Steady the lower end of a vertical lead screw that lifts a carriage along an aluminium column.

- The screw's axis is 35 mm from the column's face.
- The column has two vertical grooves for M8 nuts, 22.5 mm either side of the axis.
- Bearing: 6001, 28 mm outside and 8 mm high, pressed on the screw's 12 mm end and put in from above.
- The screw hangs from bearings 1,725 mm higher up. This end carries no thrust, only about 100 N sideways.
- Steel screw and aluminium column change length differently, and the bearing must not be forced when the room cools.
- The block's height on the column is set at assembly.
- 20 a year, in a laboratory.

With no thrust to carry, the block may hold by friction in the vertical grooves. The fitter slides it to the right height and tightens two M8 bolts.

I mill it from 6061 and anodise it: 59 mm from the column outward, 70 mm wide and 45 mm high. That leaves 10 mm of metal in front of the bearing. The seat is 28 mm across with a 0.5 mm lead-in, and 9 mm deep for an 8 mm bearing. I finish it to H7 and mask it from the anodising, so that the bearing's outer ring can slide. The spare millimetre is for the cold: over 1,725 mm the column shrinks 0.019 mm more than the screw for each degree, so it lasts for about 50 degrees.

A 21 mm hole runs on through the block, so the bearing can be pushed out from below. The bolts cross 36 mm below the top, well under the seat, with 7.5 mm of metal between each and that hole.

The model, in CadQuery:

```python
"""Front foot block."""

import cadquery as cq

GRID = 45
SLOT = GRID / 2  # from an edge to the first slot
LEAD_IN = 0.5
STEADY = (12, 28, 8, 17.1)
AXIS, LENGTH, WIDTH, HEIGHT = 35, 59, 70, 45
BOLTS = [(-SLOT, -36), (SLOT, -36)]
FOOT_FLOAT = 1  # under a foot bearing, for in the cold the column shrinks more than the screw
CLEAR = {3: 3.4, 4: 4.5, 5: 5.5, 6: 6.6, 8: 9}

# A bearing block with its top at z = 0 and its screw on the z axis; its back is toward -x.
seat = (
    cq.Workplane("XY", origin=(-AXIS, 0, -HEIGHT))
    .box(LENGTH, WIDTH, HEIGHT, centered=(False, True, False))
    .faces(">Z")
    .workplane(origin=(0, 0, 0))
    .cboreHole(STEADY[1] - 7, STEADY[1], STEADY[2] + FOOT_FLOAT)
)

# A seat with its lead-in.
seat = seat.faces(">Z").edges("%CIRCLE").chamfer(LEAD_IN)

seat = (
    seat.faces(">X")
    .workplane(origin=(0, 0, 0))
    .pushPoints(BOLTS)
    .hole(CLEAR[8])
)

result = seat
```
